Between a crawler's grease-filled track adjuster and its recoil spring we need a piece that passes the force on and keeps the adjuster from rotating. Sizes are about their common axis.

The adjuster ends in a shoulder of 65 mm diameter and a 56 mm spigot, 32 mm long. Both have a flat on one side, 25 mm from the axis. The grease valve sits on that flat and has to keep facing a window in the side wall. The spring is 95 mm outside and 57 inside, and should be centred by the spigot. The walls of the beam are parallel, 129 mm apart, welded and painted.

The force is 18.9 kN at rest. When the track swallows a stone, everything slides back 32 mm and the force rises to 26.3 kN. No lubrication, some mud. 500 a year.

A flat plate does both jobs: 15 mm S355, cut by laser and painted.

The middle is a 95 mm disc, as large as the spring. The shoulder presses near the hole and the spring about 7.6 mm further out, which tries to dish the ring. At 26.3 kN that gives about 58 MPa at the edge of the hole. The plate takes up 15 mm of the spigot, and the other 17 still centre the spring.

Against turning, the hole is not round: 56.5 mm with a flat 25.25 from the axis, a loose fit on the spigot. Two wings, 40 high, reach out to 127 mm overall. With 1 mm to each wall they slide freely even if the welded walls are slightly out, and let the plate turn by only about 4 degrees, so the valve stays at its window.

All outer corners have 4 mm radii, so the wings don't dig into the paint when the plate turns against a wall. These radii run along the slide, though. The edges that lead, where the two faces meet the wings' ends, would scrape the walls' paint if they were left sharp. So the outline of both faces is ground to a radius of 1 mm, all round, before the plate is painted. That leaves the spring a flat 93 mm across, and it presses at about 76.

The model, in CadQuery:

```python
"""Spring seat. Its wings slide between the walls, and its hole is keyed to the cylinder's flat."""

from math import hypot, sqrt
import cadquery as cq

CORNER_R = 4
EDGE_R = 1  # spares the walls' paint as the wings slide
SEAT_PLAY = 0.5
BEAM_W = 145
BEAM_T = 8
BEAM_INSIDE = BEAM_W - 2 * BEAM_T
SPRING_D = 95
SPIGOT_D = 56
FLAT_X = 25
SEAT_T, SEAT_WING_H, SEAT_WING_PLAY = 15, 40, 1

hole_r = (SPIGOT_D + SEAT_PLAY) / 2
flat_x = FLAT_X + SEAT_PLAY / 2
flat_y = sqrt(hole_r**2 - flat_x**2)

seat = (
    cq.Workplane("XY")
    .rect(BEAM_INSIDE - 2 * SEAT_WING_PLAY, SEAT_WING_H)
    .extrude(SEAT_T)
    .edges("|Z")
    .fillet(CORNER_R)
    .union(cq.Workplane("XY").circle(SPRING_D / 2).extrude(SEAT_T))
    .edges("|Z")
    .filter(lambda e: abs(hypot(e.Center().x, e.Center().y) - SPRING_D / 2) < 1e-3)
    .fillet(CORNER_R)
    .faces("|Z")
    .edges()
    .fillet(EDGE_R)  # the outline of both faces
)

hole = (
    cq.Workplane("XY")
    .moveTo(flat_x, flat_y)
    .threePointArc((-hole_r, 0), (flat_x, -flat_y))
    .close()
    .extrude(SEAT_T)
)

result = seat.cut(hole)
```
